A hard ball presses on the front of a piezo stack, and the ceramic must see neither the point load nor any bending. Design the piece between them. Datum: centre of the stack's front face, z pointing toward the ball.

The stack is 5 x 5 mm. The piece is bonded to it in a vee block, flush on all four sides. It then lies in a groove 5.2 mm wide that stays straight up to z = 2.6. The ball is steel, Ø2.38 mm, and must centre itself on the axis; a set screw behind it takes up any length.

The force is 300 N at rest and up to 400 N in the cold, cycling at 4 Hz. Nothing may be greased. Room air, -20 to 80 °C. 600 are needed yearly.

The ball must find the axis by itself and be free to tilt, so it sits in a 90° cone. It touches on a ring of 2.38 x cos 45° = 1.68 mm diameter, which spreads the load far better than a flat would.

The cone is 3 mm wide at its mouth and 1.5 deep. With the piece 2.4 mm thick, 0.9 mm of steel remains between its tip and the bond, and the piece stays within the straight part of the groove.

Up to 400 N on a thin ring would dent soft stainless, so I choose 440C hardened to 58 HRC. It is milled and spotted on a bar, sawn off and hardened. The bonded face is then ground flat, which removes any distortion and lets the whole 25 mm² carry the stack. The sides match the stack's 5 x 5 mm.

The model, in build123d:

```python
"""Ball seat."""

from build123d import *

LONG_STACK = (5, 36)
SEAT_T = 2.4
CONE_D = 3
UP = (Align.CENTER, Align.CENTER, Align.MIN)
DOWN = (Align.CENTER, Align.CENTER, Align.MAX)


def level(z):
    return Plane.XY.offset(z)


with BuildPart() as seat:
    Box(LONG_STACK[0], LONG_STACK[0], SEAT_T, align=UP)
    with Locations(level(SEAT_T)):
        Cone(0, CONE_D / 2, CONE_D / 2, align=DOWN, mode=Mode.SUBTRACT)

result = seat.part
```
